- Leads the current from the far end of a resistance element back to the lead end, through the element's ceramic core.
- Positions along the core, from its near end face:
  - bore, 1.0 mm across: 0 to 120 mm
  - far terminal tab, with a 0.9 mm hole: 120.3 to 120.6 mm
  - flat nickel tongue of the lead's splice, alongside the bore's axis: -6.1 to -2.5 mm
- Joined permanently at both ends.
- Current: 0.45 A continuous, 1.01 A for 10 s.
- The core is steatite, which grows 8 µm per metre and kelvin. It warms by about 180 K.
- 50,000 needed a year.

Both ends are fixed, so the wire should grow as the core does. Over 120 mm and 180 K, ferritic stainless 430 outgrows steatite by about 0.05 mm. Austenitic 304 would do so by about 0.2 mm and load the welds.

A diameter of 0.8 mm slides through the 1.0 mm bore and the 0.9 mm hole. Its 0.5 mm² carries the braking current at 2.0 A/mm².

The wire is straightened and cut to 127.1 mm, with no bends or formed ends. It lies along the full 3.6 mm of the tongue and stands 0.4 mm proud of the far tab, which leaves metal to melt into the weld.

The part in CadQuery (millimetres):

```python
"""Return wire. Of ferritic stainless steel, which grows nearly as the hot core does and so spares its weld.
x = 0 is the wire's end on the splice's tongue, 6.1 mm before the core's near end face; +X runs to the far tab."""

import cadquery as cq

SPLICE = 2
BARREL = 4
TONGUE = 3.6
SPLICE_START = -66
CORE_LENGTH = 120
CORE_START = -53.5
STRIP = 0.3
ROD = 0.8
ROD_PROUD = 0.4
CORE_END = CORE_START + CORE_LENGTH
SPLICE_TAPER = 1.2 * SPLICE
SPLICE_LENGTH = BARREL + SPLICE_TAPER + TONGUE
ROD_START = SPLICE_START + SPLICE_LENGTH - TONGUE
RETURN_LENGTH = CORE_END + 2 * STRIP + ROD_PROUD - ROD_START
diameter = ROD
length = RETURN_LENGTH

result = cq.Workplane("YZ").circle(diameter / 2).extrude(length)
```
